- Two pressure taps on an exhaust duct prove that drying air is flowing before the heaters may run. This part makes one tap.
- The duct is 316L tube, 150 mm outside with a 1.5 mm wall. Both taps point straight out from its axis, 50 mm apart along it, with an orifice ring between them. The duct can be cut to suit.
- Each tap takes a plastic hose fitting with a G1/4 parallel thread, 8 mm long. The fitting's 17 mm hexagon seats on a flat face.
- The signal is only 80 Pa, so a small leak would falsify it. There is no other load than tightening the fitting by hand spanner.
- The air is damp, about 55 °C, and may carry traces of surfactant. Nothing may rust.
- 60 are needed a year.

The duct's wall can't hold the fitting: 1.5 mm at a pitch of 1.337 mm is 1.1 turns of thread. So each tap gets a plain round boss, 20 mm across and 12 mm long, tapped G1/4 right through. The fitting's 8 mm engage for six turns, and 4 mm remain beyond its end, so it seats on the face before it runs out of thread.

The diameter follows from the hexagon, which measures 17 / cos 30° = 19.6 mm over its corners and so lies wholly on the 20 mm face. Round the thread, 3.4 mm of wall is left.

It is 316L like the duct, because it is welded into it and stands in the same damp air. A round part with one axial thread is faced, tapped and parted from bright bar, with no second operation on a mill.

CAD program (build123d, mm):

```python
"""Stack boss."""

from build123d import *

G14 = (13.16, 1.337)
STACK_BOSS_D = 20
STACK_BOSS_L = 12
CUT = Mode.SUBTRACT
MIDDLE = ((0, 0),)


def holes(d, points=MIDDLE):
    with Locations(*points):
        Circle(d / 2, mode=CUT)


d = STACK_BOSS_D
bore = G14[0]
t = STACK_BOSS_L
hole = 0
points = ()

with BuildPart() as part:
    with BuildSketch():
        Circle(d / 2)
        holes(bore)
        if hole:
            holes(hole, points)
    extrude(amount=t)

result = part.part
```
